The folding blades of a drone's rotor are moulded in glass-filled nylon, and each turns on a steel screw. The nylon should not bear on the screw directly. Design the piece between them.

- Screw: 8 mm ground shoulder, through the middle of the blade's root.
- Root: a round eye, 30 mm across and 14 mm thick, moulded round this piece. At least 4 mm of nylon must remain all round.
- A 1 mm PTFE washer, 24 mm across, lies against each face of the root, under about 150 N from a spring.
- Pull: 3.2 kN outward at top speed.
- Motion: the blade swings by hand for folding and settles by itself in flight; play shows up as imbalance.
- Rain and cleaner.
- Twelve per aircraft, so 12,000 a year.

The piece spreads the screw's pressure over more nylon. On the bare 8 mm shoulder the root would carry 3,200/(8 × 14) = 29 MPa. At 20 mm outside diameter this falls to 3,200/(20 × 14) = 11 MPa, and 5 mm of nylon is left round it.

With a smooth outside, only the nylon's shrinkage would keep the bush from turning in the root. If it worked loose there, it would wear the nylon and bring play. So the outside has a diamond knurl of 1 mm pitch along its middle 10 mm, finished at 20 mm over the crests, and the nylon flows into it and locks. The knurl is rolled before the bore is finished, so its pressure can't spoil the bore. The model shows only the plain cylinder over the crests; a note gives the knurl.

Aluminium 6061-T6 takes the 29 MPa at the bore easily. It is light, which counts on a part that spins, and it doesn't rust.

The bore is 8.03 mm: free to swing on the shoulder, with too little play to upset the balance. The length is 14 mm, the same as the root, so both washers lie flat on metal and nylon together and the spring's load doesn't squeeze the plastic alone.

The bush is turned from bar in one setting and parted off, which keeps bore and outside concentric. That matters because the mould locates the blade from it.

The model, in CadQuery:

```python
"""Blade bush."""

import cadquery as cq

ROOT_T = 14
BLADE_BUSH_D = 20  # over the crests of the knurl, which is not drawn: diamond, 1 mm pitch, on the middle 10 mm
PIVOT_D = 8

d = BLADE_BUSH_D
wall = (BLADE_BUSH_D - PIVOT_D - 0.03) / 2
length = ROOT_T

result = cq.Workplane("XY").circle(d / 2).circle(d / 2 - wall).extrude(length)
```
